- Carries the magnetic field in the rotor of a four-pole, 50 Hz induction motor.
- Neighbours, from the shaft axis: shaft seat 28.03 mm in diameter and 95 mm long; stator bore 70 mm, also 95 mm long, with 24 slots.
- It must hold 18 conductors of about 50 mm² each, which are cast into it under pressure.
- The torque should be smooth at low speed, and the gap to the stator as small as bearings and machining allow.
- Torque: 5 Nm running, 10 Nm at peak, passed to the shaft, whose seat is plain. Up to 1,500 rpm.
- Dry, warm air inside a closed motor.
- Quantity: 5,000 a year.

An alternating field would drive eddy currents in solid steel, so the core is a stack of 0.5 mm sheets of M400-50A, stamped and interlocked to 95 mm.

The 18 slots are closed. About 0.85 mm of steel remains outside each, which keeps the molten metal in while the conductors are cast. The slots widen outward from 2.6 to 6.4 mm, so the teeth between them stay just over 5 mm wide along their depth. Inside the slots 8 mm of steel is left for the field to pass round the shaft.

Each sheet is turned a little against the last, 15 degrees over the whole length. That is one stator slot pitch (360 / 24), so no conductor passes a slot opening all at once. The outside is ground to 69.4 mm after casting, for a gap of 0.3 mm. The 28 mm bore is 0.03 mm tight on the shaft.

The part in CadQuery (millimetres):

```python
"""Rotor core."""

import cadquery as cq

CORE_L = 95
STATOR_BORE = 70
AIR_GAP = 0.3
ROTOR_BORE = 28
BARS, BAR, SKEW = 18, [(22, -1.3), (33.8, -3.2), (33.8, 3.2), (22, 1.3)], 15
BAR_R = 1.3

stock = 0

core = (
    cq.Workplane("XY")
    .circle(STATOR_BORE / 2 - (AIR_GAP - stock))
    .circle(ROTOR_BORE / 2 - stock)
    .extrude(CORE_L)
)

slot = cq.Sketch().polygon([*BAR, BAR[0]]).vertices().fillet(BAR_R)
rotor_bar = cq.Workplane("XY").placeSketch(slot).twistExtrude(CORE_L, SKEW)

for i in range(BARS):
    angle = (180 + 360 * i) / BARS - SKEW / 2
    core = core.cut(rotor_bar.rotate((0, 0, 0), (0, 0, 1), angle))

result = core
```
